A desk robot's face is drawn by red LED dots that shine through its front. When they are dark, the front must look like plain, closed wood.

Distances in mm, from the plane of the case's front edge, on the case's axis:

- Case: 42 square outside, corners R1.5, with a wooden rim 1.1 wide to glue to.
- Inside the rim, a clear pane 39.6 square lies flush with the edge and supports the part all over.
- The dots lie 0.65 behind the plane: 3 in diameter, 4.7 apart, each fed 4.4 mA on average.
- The dots must stay separate, and legible at 500 lux from 1 m.
- A thumb presses with 50 N; the pane and what lies behind it carry that.
- Edges can be sanded after gluing. Ten a year.

Light is short, so thickness decides. Beech veneer of 0.4 mm puts the outer surface 1.05 mm from the dots, less than the 1.7 mm between neighbours. Thicker wood would swallow more light and let the dots run together. The pane gives the stiffness that so thin a sheet lacks.

The sheet is one closed square of 42 mm with 1.5 mm corners, the same as the case. Its grain runs upright, so each dot spreads a little up and down rather than into the next one in its row.

Laser cutting suits a sheet this thin, which a router's cutter could tear. Cut to 42 mm, it would keep its browned edge, and would leave the rim bare wherever it was glued off centre. So it is cut 43 mm square, 0.5 mm over on each side, and the browned edge goes when the veneer is trimmed and sanded flush with the walls. The model shows it at its finished 42 mm. Whether the face is bright enough has to be measured on the first one.

The model, in CadQuery:

```python
"""Face veneer. Closed sheet that the dots shine through; its grain runs upright."""

import cadquery as cq

SIDE = 42  # width and height
CORNER_R = 1.5
VENEER_T = 0.4

veneer = (
    cq.Workplane("XY")
    .rect(SIDE, SIDE)
    .extrude(VENEER_T)
    .edges("|Z")
    .fillet(CORNER_R)
)

result = veneer
```
